- Job: the intermediate shaft of a two-stage spur drive that rolls a robot's forearm. One wheel drives it, and it drives a larger one.
- Datum: the front face of the rear bearing's inner ring; positive is forward.
- Bearings: two taper rollers with 25 mm bore, at −19.25 to 0 and at 80 to 99.25. The shaft may stand 2 mm beyond them.
- Driven wheel: module 2.5, 104 teeth, 20°, profile shift −0.3, teeth from 5 to 45, centre distance 147.5 mm. The bearing seats can trim that distance by 0.22 mm either way.
- Driving wheel: 28 mm bore with an 8 mm keyway, 22 mm thick disc from 48 to 70, hub on to 80.
- Torque: 129 Nm steady, 269 Nm peak, reversing, at up to 235 rpm.
- Runs in oil.
- 1,000 a year.

The wheel's pitch radius is 130 mm, which leaves 17.5 mm for me: 14 teeth. That few would be undercut, so I shift the profile by +0.3, which matches the wheel's −0.3.

The root is then 30.25 mm across. A separate pinion over a 25 mm shaft would have only 2.6 mm of wall, so teeth and shaft are one piece. Peak tooth force is 269 / 0.0175 = 15.4 kN, which calls for case-hardened 16MnCr5. The teeth are 48 mm long and overlap the wheel at both ends. Journals and wheel seat lie below the root, so the hob runs out freely.

The wheel seat is ground to 28.04 mm. That interference carries over 400 Nm by friction, so reversing doesn't hammer the key in its 4 mm deep slot. The seat ends 0.5 mm short of the hub's face, so the front bearing clamps the wheel and not the shaft's shoulder. Because the centre distance can be trimmed, the teeth are hobbed only 0.04 mm thin.

The part in CadQuery (millimetres):

```python
"""Layshaft. Its axis is z, which runs forward; the brief's datum lies at z = -245."""

import math
import cadquery as cq

LEAD = 0.8  # lead-in chamfer of bores, spigots and shaft ends
SEAT, LARGE_SEAT = 0.012, 0.04  # interference of the ring of a small and of a large bearing
HOUSING_REAR = -245
LAYSHAFT_FRONT = -165
MODULE, TEETH, SHIFT, BACKLASH = 2.5, 14, 0.3, 0.04
PRESSURE_ANGLE = 20
PITCH_RADIUS = MODULE * TEETH / 2
TIP_RADIUS = PITCH_RADIUS + MODULE * (1 + SHIFT)


def polar(radius, degrees):
    return radius * math.cos(math.radians(degrees)), radius * math.sin(math.radians(degrees))


JOURNAL = 25 + SEAT
LAYSHAFT_SEAT = 28 + LARGE_SEAT
LAYSHAFT_WHEEL = (-197, -175)
LAYSHAFT = [
    (0, HOUSING_REAR - 19),
    (JOURNAL / 2 - LEAD, HOUSING_REAR - 19),
    (JOURNAL / 2, HOUSING_REAR - 19 + LEAD),
    (JOURNAL / 2, HOUSING_REAR),
    (TIP_RADIUS - 2, HOUSING_REAR),
    (TIP_RADIUS, HOUSING_REAR + 2),
    (TIP_RADIUS, LAYSHAFT_WHEEL[0] - 0.5),
    (TIP_RADIUS - 0.5, LAYSHAFT_WHEEL[0]),
    (LAYSHAFT_SEAT / 2, LAYSHAFT_WHEEL[0]),
    (LAYSHAFT_SEAT / 2, LAYSHAFT_FRONT - 1),
    (LAYSHAFT_SEAT / 2 - 0.5, LAYSHAFT_FRONT - 0.5),
    (JOURNAL / 2, LAYSHAFT_FRONT - 0.5),
    (JOURNAL / 2, LAYSHAFT_FRONT + 19 - LEAD),
    (JOURNAL / 2 - LEAD, LAYSHAFT_FRONT + 19),
    (0, LAYSHAFT_FRONT + 19),
]
KEY_SHAFT, KEY_WIDE, KEY_HIGH, KEY_SUNK, KEY_LONG, KEY_MIDDLE = 28, 8, 7, 4, 22, -181
KEYWAY_CORNER = 4


def cut_teeth(body, low, high):
    """Cuts involute gaps between two heights; a tooth stands on +x."""
    pressure = math.radians(PRESSURE_ANGLE)
    base, root, tip = PITCH_RADIUS * math.cos(pressure), PITCH_RADIUS - MODULE * (1.25 - SHIFT), TIP_RADIUS + 0.2
    middle = (base + tip) / 2

    def flank(radius, tooth, side):
        roll = math.acos(min(base / radius, 1))
        half = (
            (MODULE * (math.pi / 2 + 2 * SHIFT * math.tan(pressure)) - BACKLASH) / (2 * PITCH_RADIUS)
            + math.tan(pressure) - pressure - math.tan(roll) + roll
        )
        return polar(radius, 360 * tooth / TEETH + side * math.degrees(half))

    gaps = cq.Workplane("XY", origin=(0, 0, low)).circle(tip + 1).moveTo(*flank(root, 0, -1))
    for tooth in range(TEETH):
        gaps = (
            gaps.lineTo(*flank(base, tooth, -1))
            .threePointArc(flank(middle, tooth, -1), flank(tip, tooth, -1))
            .lineTo(*flank(tip, tooth, 1))
            .threePointArc(flank(middle, tooth, 1), flank(base, tooth, 1))
            .lineTo(*flank(root, tooth, 1))
        )
        if tooth < TEETH - 1:
            gaps = gaps.lineTo(*flank(root, tooth + 1, -1))
    return body.cut(gaps.close().extrude(high - low))


shaft = cq.Workplane("XZ").polyline(LAYSHAFT).close().revolve(360, (0, 0, 0), (0, 1, 0))

keyway = (
    cq.Workplane("YZ", origin=(KEY_SHAFT / 2 - KEY_SUNK, 0, KEY_MIDDLE))
    .slot2D(KEY_LONG + 2 * KEYWAY_CORNER, KEY_WIDE, 90)
    .extrude(KEY_HIGH)
)

result = cut_teeth(shaft.cut(keyway), HOUSING_REAR, LAYSHAFT_WHEEL[0])
```
